Users unscrew the nose cone of a pipette controller to change a filter; this part joins that cone, and the air line, to the two-part housing. Heights are from the cone's seat, upward into the housing. The housing, split through the axis, has a 24.4 mm opening through a wall from -2 to +2 mm. Inside are two ribs, 1.2 mm thick, opposite each other from 12.8 mm off the axis outward, and two lugs with 1.35 mm holes, 8 mm off the axis. Each half has one rib and one lug, both on the line through the axis square to the split; the lugs' undersides are at about +4.1 by the holes.

The cone's internal thread, 28 x 2, runs from -2.1 to -8.3. The filter's 25 mm disc has its top at -8. A soft sleeve on its spigot, 9.0 mm across at -6.3 and 8.8 at 0, needs a sealing socket. A hose of 2.5 mm bore arrives from behind, in the plane of the split, at +7.5. Tightening brings 0.4 Nm, pulling a pipette 20 N. 10,000 a year.

Both the thread, 28 mm, and the inner flange, 28.6 mm, are larger than the housing's opening. The 24.2 mm waist between them is laid in one half and trapped when the other closes, so a pull on the pipette can't draw the part out.

Two keyways, 1.5 mm wide, fit over the housing's ribs. They take the tightening torque: 0.4 Nm at 13.5 mm radius is about 15 N on each. Two 1.9 mm holes pass screws up into the lugs, which also ties the halves together here. The screw heads lie in a ring-shaped pocket round the socket, reached from below with the filter and its gasket out.

The socket narrows from 8.6 to 8.4 mm and squeezes the sleeve all round. Above it a barb with a 3.25 mm crest holds the hose. The thread ends at -7.7, just clear of the filter, and gives 2.8 turns. Polypropylene is injection moulded with slides for the barb and the inside.

The model, in FreeCAD:

```python
"""Nose connector."""

import FreeCAD as App
import Part
from FreeCAD import Vector

WALL = 2
RIB = 1.2
PLAY = 0.1
BARB_L = 5.5
BARB_SHANK = 2.75
BARB_CREST = 3.25
BARB_TIP = 2.3
BARB_BORE = 1.2
BARB_DRILLED = 10.2
NECK_D = 28.4
NECK_L = 2
THREAD_D = 28
THREAD_END = -7.7
SOCKET_END = -6.3
SEAL_D = 8.6
NOSE_BARB_Z = 7.5
NOSE_FLANGE_Z = WALL + 0.25
NOSE_SCREW_Y = 8
SMALL_CLEAR = 1.9
NOSE_BARB = App.Placement(Vector(-4, 0, NOSE_BARB_Z), App.Rotation(Vector(0, 1, 0), -90))
NOSE_SCREWS = [Vector(0, side * NOSE_SCREW_Y, NOSE_FLANGE_Z) for side in (-1, 1)]


def turned(*profile):
    """A solid about Z through (radius, z) points."""
    points = [Vector(r, 0, z) for r, z in profile]
    face = Part.Face(Part.makePolygon(points + points[:1]))
    return face.revolve(Vector(0, 0, 0), Vector(0, 0, 1), 360)


def barb(root):
    """A hose barb along Z, sunk by its root."""
    shank, shoulder = BARB_SHANK / 2, BARB_L - 2.3
    return turned((0, -root), (shank, -root), (shank, shoulder - 0.15), (BARB_CREST / 2, shoulder), (BARB_TIP / 2, BARB_L), (0, BARB_L))


def flange_top():
    """(radius, z) of the nose connector's flange, from its rim inward."""
    return (NECK_D / 2 + PLAY, NOSE_FLANGE_Z + 1.5), (3, NOSE_FLANGE_Z + 2.1)


waist, flange, under, over = NECK_D / 2 - WALL - PLAY, NECK_D / 2 + PLAY, -NECK_L - PLAY, NOSE_FLANGE_Z
connector = turned((THREAD_D / 2 - 2.1, THREAD_END), (THREAD_D / 2 - 0.3, THREAD_END), (THREAD_D / 2, THREAD_END + 0.3), (THREAD_D / 2, under),
                   (waist, under), (waist, over), (flange, over), *flange_top(), (3, NOSE_BARB_Z + 2), (0, NOSE_BARB_Z + 3),
                   (0, NOSE_BARB_Z + 1), (1.3, NOSE_BARB_Z + 1), (1.5, over), (SEAL_D / 2 - 0.1, over), (SEAL_D / 2, SOCKET_END),
                   (SEAL_D / 2 + 1.4, SOCKET_END), (SEAL_D / 2 + 1.6, over), (waist - 1.9, over), (waist - 1.8, under - 1.5), (THREAD_D / 2 - 2.2, under - 2))
connector = connector.fuse(barb(2).transformed(NOSE_BARB.toMatrix())).removeSplitter()

barb_tip = NOSE_BARB.multVec(Vector(0, 0, BARB_L))
cuts = [Part.makeCylinder(BARB_BORE / 2, BARB_DRILLED, barb_tip, Vector(1, 0, 0))]
for screw in NOSE_SCREWS:
    cuts.append(Part.makeCylinder(SMALL_CLEAR / 2, 4, screw - Vector(0, 0, 1)))
for y in (-flange, flange):  # keyways for the shells' ribs
    cuts.append(Part.makeBox(RIB + 0.3, 3.2, 6, Vector(-(RIB + 0.3) / 2, y - 1.6, over - 3)))
for tool in cuts:
    connector = connector.cut(tool)

result = connector.removeSplitter()
Part.show(result)
```
